A turntable stops every 90°, and an infrared photo switch must sense those four positions from a part fixed to its stem. The stem's lower face is 30 mm in diameter, with four recesses in its rim on the diagonals, each 3 mm wide, 4 mm deep and 4.5 mm high. A steel hub flange, 22 mm across and 2 mm thick, is screwed to the middle of that face. Measured down from the face, the switch's gap is from 2 to 8 mm and takes in radii from 24 to 34 mm. A hex key must reach the hub from the side 9 mm down, and fixed ribs stand 31.5 mm from the axis, the cheeks of the switch's seat 31 mm. The part turns at up to 450°/s with next to no load. Ten a year.

The part only has to interrupt a beam and keep its angle to the stem. A disk 60 mm in diameter stays 1.5 mm inside the fixed ribs and 1 mm inside the cheeks, and reaches 6 mm into the switch. It is 2 mm thick and lies 4.6 to 6.6 mm below the stem, near the middle of the gap and above the path of the key.

Four open slots, 2.5 mm wide and 8 mm deep, pass the beam at the four positions. The rest must block infrared, so the disk is printed solid in black PETG, pigmented with carbon black because some black dyes let infrared through.

A 4.6 mm collar spaces it from the stem. Its 22.6 mm bore clears the hub's flange and leaves a 3.7 mm wall. Four ribs on the collar, 2.8 mm wide, enter the stem's recesses and set the angle. Glue holds it there, since a press fit between two prints scatters too much. It prints flat, without supports.

CAD program (OpenSCAD, mm):

```openscad
/*
Slotted disk, stem side up.

z = 0 is the disk's upper face; the stem's lower face lies at z = 4.6.
HUB_Z and DISK_Z are the heights of these two faces in the machine; only their difference counts here.
*/

$fn = 192;
eps = 0.01;

SLIP = 0.2;
STEM_D = 30;
RIB_WIDTH = 3;
DISK_D = 60;
DISK_THICK = 2;
DISK_Z = -11.6;
DISK_SLOT = [8, 2.5];
RIB_HEIGHT = 4;
RIB_CHAMFER = 0.4;
HUB_Z = -7;
HUB_FLANGE = [22, 2];

bore = HUB_FLANGE[0] / 2 + 0.3;
collar = HUB_Z - DISK_Z;

module slotted_disk() {
    translate([0, 0, -DISK_THICK])
        linear_extrude(DISK_THICK)
            difference() {
                circle(d = DISK_D);
                for (a = [0 : 90 : 270])
                    rotate(a)
                        translate([DISK_D / 2, 0])
                            square([2 * DISK_SLOT[0], DISK_SLOT[1]], center = true);
            }
}

// A rib on z = 0, chamfered round its top, with its foot sunk by eps.
module rib() {
    size = [STEM_D / 2 - bore - SLIP, RIB_WIDTH - SLIP];
    hull() {
        translate([0, 0, -eps])
            linear_extrude(RIB_HEIGHT - RIB_CHAMFER + eps)
                square(size, center = true);
        linear_extrude(RIB_HEIGHT)
            offset(delta = -RIB_CHAMFER)
                square(size, center = true);
    }
}

difference() {
    union() {
        slotted_disk();
        // a collar round the hub's flange seats on the stem, and four ribs key it there
        translate([0, 0, -DISK_THICK])
            cylinder(d = STEM_D, h = DISK_THICK + collar);
        for (a = [45 : 90 : 315])
            rotate(a)
                translate([(STEM_D / 2 + bore) / 2, 0, collar])
                    rib();
    }
    translate([0, 0, -DISK_THICK - eps])
        cylinder(r = bore, h = collar + DISK_THICK + 2 * eps);
}
```
